Each driven wheel of a reception robot slides up and down on two upright rods. Your part joins the wheel's axle to them. Two per robot, 2,000 a year.

Datum: the axle's centre, midway between the rods.

- **Guides:** rods 76 mm apart, fore and aft. On each runs a ball bush, 19 across and 55 long, from 11 below the datum to 44 above. The inner faces of its two circlip grooves are 41.4 apart, centred on its length.
- **Axle:** 15 across, 12 over flats above and below. It lies square to the rods' plane; the flats run from 16 inboard to 17 outboard of that plane.
- **Wheel:** its inner face is 20.5 outboard. It must come off downward, from below.
- **Stop:** a rubber buffer, 15 across, waits 48.2 above the datum and must be met after 11 of travel.

Worst loads: 150 N up at the tyre, 43 outboard, and 5 N m of motor torque.

Bush seats and axle seat must stay square to each other, so all are cut in one set-up, in a block of 6061-T6 sawn from bar.

The block is 41.4 mm high, which lets two circlips on each bush trap it without shoulders. Its top then lies 37.2 above the axle, just 11 below the buffer. Its length of 104 leaves 4.5 mm of metal outside each bush. At 32 thick it uses nearly all of the axle's flats and stays 4.5 clear of the wheel.

The axle lies in a slot open at the bottom, 15.2 wide and 10.2 deep. The flats measure 12, so 1.8 stands out, and a cap screwed on from below clamps the axle before it touches the block. The tyre's 150 N, 43 outboard, press with about 280 N on the slot's floor at the outboard end of the 32 mm seat, and with about 130 N on the cap at the inboard end. The motor's 5 N m weigh more: across flats 9 wide they press with about 560 N on floor and cap alike. The cap thus takes under 700 N, and each M5 screw can clamp it with several thousand. Two M5 threads, 14 deep and 30 apart, hold the cap.

The model, in OpenSCAD:

```openscad
// Wheel carrier. It is fitted with its slot downward, so that the axle cap is undone from below.
//
// Drawn the other way up: z = 0 is the face that is on top when fitted, and the axle's centre lies at z = 37.2.

$fn = 96;
eps = 0.01;

WHEEL_D = 140;
DROOP = 10;
BAND_Z = 24;
BALL_BUSH_D = 19;  // outer diameter, for an H7 bore
BALL_BUSH_L = 55;  // length
BALL_BUSH_SPAN = 44;  // over the circlips' grooves
BALL_BUSH_GROOVE = [18, 1.3];  // DIN 471, 19 x 1.2
AXLE_Z = WHEEL_D / 2;
AXLE_D = 15;
AXLE_FLATS = 12;
GUIDE_Y = 38;
CARRIER = [32, 104, BALL_BUSH_SPAN - 2 * BALL_BUSH_GROOVE[1]];
CAP_SCREW_Y = 15;
CAP_SCREW_D = 5;
CAP_THREAD = 14;
DROOP_STOP_L = 25;
BALL_BUSH_Z = BAND_Z + DROOP_STOP_L + DROOP;
CARRIER_Z = BALL_BUSH_Z + (BALL_BUSH_L - CARRIER[2]) / 2;
TAP_DRILL = 4.2;  // M5
AXLE_FLOOR = CARRIER_Z + CARRIER[2] - AXLE_Z - AXLE_FLATS / 2;
BORE_CHAMFER = 0.4;

top = CARRIER[2];

module axle_slot() {
    width = AXLE_D + 0.2;
    translate([-CARRIER[0] / 2 - eps, -width / 2, AXLE_FLOOR])
        cube([CARRIER[0] + 2 * eps, width, top]);
}

// through bore, chamfered at the top
module bush_bore() {
    r = BALL_BUSH_D / 2;
    translate([0, 0, -eps])
        cylinder(r = r, h = top + 2 * eps);
    translate([0, 0, top - BORE_CHAMFER - eps])
        cylinder(r1 = r - eps, r2 = r + BORE_CHAMFER + eps, h = BORE_CHAMFER + 2 * eps);
}

// thread at its nominal diameter, with the tap drill going deeper
module cap_screw_hole() {
    translate([0, 0, top - CAP_THREAD])
        cylinder(d = CAP_SCREW_D, h = CAP_THREAD + eps);
    translate([0, 0, top - CAP_THREAD - 4])
        cylinder(d = TAP_DRILL, h = CAP_THREAD + 4 + eps);
}

difference() {
    translate([-CARRIER[0] / 2, -CARRIER[1] / 2, 0])
        cube(CARRIER);
    axle_slot();
    for (side = [-1, 1]) {
        translate([0, side * GUIDE_Y, 0])
            bush_bore();
        translate([0, side * CAP_SCREW_Y, 0])
            cap_screw_hole();
    }
}
```
